A feed roller turns about this part, which stands still between two 12 mm plates whose facing sides are 389 mm apart. Each plate has a 25 mm hole for it. Measured up from the lower plate's inner face, the roller's two 6207 bearings (35 x 72 x 17 mm) lie at 67 to 84 mm and 319 to 336 mm; the lower one must hold the roller's height, while the upper one must be free to settle by 0.5 mm each way. Lip seals for a 35 mm shaft sit at 53 to 63 and 340 to 350 mm; beyond them the turning parts leave a 44 mm bore, between the bearings 63 mm. Below the lower plate there is 37 mm of room. In a jam that plate reacts with 9 kN sideways. Sap and soil surround the roller. 150 a year.

Bending governs. The 9 kN reaction acts at mid-plate, 73 mm below the lower circlip groove, and gives 657 N m there. On the groove's 33 mm floor that is 186 MPa, which C45 carries with margin.

The axle is turned from bright C45 bar and blackened. Between the bearings it is 42 mm, which forms both shoulders. The lower bearing is held tight between shoulder and circlip. At the upper one, shoulder and circlip each stand 0.5 mm clear, so the axle does not fight the roller's welded length.

At each end a 24.98 mm spigot, 6 mm long, centres the axle in its plate, and the 35 mm section stands on the plate's inner face. Beyond it, 37 mm of M24 x 2 takes a lock nut. The lower end reaches 31 mm below its plate, inside the 37 mm available.

CAD program (CadQuery, mm):

```python
"""Right axle. z = 0 is its lower end, 43 mm below the lower plate's inner face; the Z_ heights count from a floor 52 mm below that face."""

import cadquery as cq

PLATE_T = 12  # each of the two plates that hold the axle
Z_TOP = 441
Z_HIGH_GEAR = 407
BEARING = {6007: (35, 62, 14), 6203: (17, 40, 12), 6207: (35, 72, 17), 6209: (45, 85, 19), 6210: (50, 90, 20)}
CIRCLIP = {17: (16.2, 1, 1.1, 2.3), 35: (33, 1.5, 1.6, 3.9),  # DIN 471: groove diameter, thickness, groove width, ring width
           40: (42.5, 1.75, 1.85, 3.9), 62: (65, 2, 2.15, 5.5), 72: (75, 2.5, 2.65, 6.4)}  # DIN 472
AXLE_NUT = 24
SPIGOT_D = 25
JOURNAL_D = 35
AXLE_D = 42
PLAY = 0.04
FLOAT = 0.5
Z_AXLE_PLATE = 40
Z_HUB = 100
BEARING_DEPTH = 36


def turned(outside, edge=0.8):
    """Revolves runs of (diameter, length) that follow each other from z = 0 up, with the outer corners chamfered."""
    def corner(r, beside, z, way):
        step = r - beside
        if step <= 0:
            return [(r, z)]
        size = min(edge, step)
        points = [(r, z + way * size)]
        if step > edge:
            points.append((r - size, z))
        return points

    radii = [0, *(d / 2 for d, _ in outside), 0]
    section = [(0, 0)]
    z = 0
    for below, r, above, (_, length) in zip(radii, radii[1:], radii[2:], outside):
        section += corner(r, below, z, 1)[::-1]
        z += length
        section += corner(r, above, z, -1)
    section.append((0, z))
    return cq.Workplane("XZ").polyline(section).close().revolve(360, (0, 0), (0, 1))


def groove(size, z, way=1):
    """The groove of a circlip that bears on a face at z and lies above it, or below (way = -1)."""
    floor, _, width, _ = CIRCLIP[size]
    return (
        cq.Workplane("XY", origin=(0, 0, z))
        .circle(size - floor / 2)
        .circle(floor / 2)
        .extrude(way * width)
    )


SHORT_THREAD = 37
HELD_END = [(AXLE_NUT, SHORT_THREAD), (SPIGOT_D - PLAY / 2, PLATE_T / 2)]  # of an axle that the plates hold
foot = Z_AXLE_PLATE + PLATE_T
head = Z_TOP
end = HELD_END

low, high, tail = Z_HUB + BEARING_DEPTH - foot, Z_HIGH_GEAR - BEARING_DEPTH - foot, sum(length for _, length in end)
axle = (
    turned([*end, (JOURNAL_D, low), (AXLE_D, high - FLOAT - low), (JOURNAL_D, head - foot - high + FLOAT), *end[::-1]])
    .cut(groove(35, tail + low - BEARING[6207][2], -1))
    .cut(groove(35, tail + high + BEARING[6207][2] + FLOAT))
)

result = axle
```
